The head of a flask clamp rolls on an M8 × 1.25 stud and is locked by this nut, turned by finger and thumb to 1 N m. Taking the head's end face as datum, the stud has a plain 8 mm neck and run-out to 7.25 mm, then thread; at 17 mm begins the fixed barrel, whose face offers a flat rim of 11 to 13 mm for the nut to jam on with 580 N. Slackened, the nut must back off at least one full turn toward the head. Expect damp air and ethanol wipes, and a demand of 50,000 a year.

The nut is 10 mm long in a 17 mm gap, so when tight its thread would begin at 7 mm, right at the end of the stud's thread, with no room to back off. A recess about 9 mm across and 1.8 mm deep, facing the head, passes over the plain neck. The nut can now move 1.55 mm, or 1.24 turns.

Two flat wings, 33 mm over all and 2 mm thick, give finger and thumb a lever: pressed 14 mm out, each needs 1,000 / 28 = 36 N. The body between them is a 15 mm ring, and its flat end covers the whole rim, which bears 580 / 37.7 mm² = 15 MPa.

Zinc die casting forms wings and ring in one shot, parted through the wings, with the hole cored by slides. Drilling, tapping and chrome plating follow.

CAD program (CadQuery, mm):

```python
"""Lock nut. The origin is its middle, 12 mm from the head's end face when the nut is tight; -X points to the head."""

import cadquery as cq

LEAD_IN = 0.3
STUD_D = 8
LOCK_L = 10
LOCK_D = 15
LOCK_SPAN = 33
LOCK_WING = 2
RECESS_D, RECESS = 9, 1.8  # lets the nut back over the end of the stud's thread


def lock_nut_form():
    """The lock nut before it is drilled and tapped, along X."""
    wings = (
        cq.Workplane("XY", origin=(0, 0, -LOCK_WING / 2))
        .slot2D(LOCK_SPAN, LOCK_L - 0.6, 90)
        .extrude(LOCK_WING)
        .faces("|Z")
        .edges()
        .fillet(0.6)
    )
    ring = (
        cq.Workplane("XY")
        .cylinder(LOCK_L, LOCK_D / 2)
        .edges("%CIRCLE")
        .fillet(0.6)
        .rotate((0, 0, 0), (0, 1, 0), 90)
    )
    nut = wings.union(ring)
    return (
        nut.edges("|X")
        .filter(lambda e: abs(abs(e.Center().y) - LOCK_D / 2) < 0.5 < abs(e.Center().z))
        .fillet(1)
    )


def lock_bore():
    """The stud's hole along X, with the recess at one end and a 90 degree countersink at the other."""
    face = LOCK_L / 2
    return (
        cq.Workplane("XY")
        .polyline([
            (-face, 0),
            (-face, RECESS_D / 2 + 0.3),
            (-face + RECESS, RECESS_D / 2 - 0.3),
            (-face + RECESS, STUD_D / 2),
            (face - LEAD_IN, STUD_D / 2),
            (face, STUD_D / 2 + LEAD_IN),
            (face, 0),
        ])
        .close()
        .revolve(360, (0, 0, 0), (1, 0, 0))
    )


result = lock_nut_form().cut(lock_bore())
```
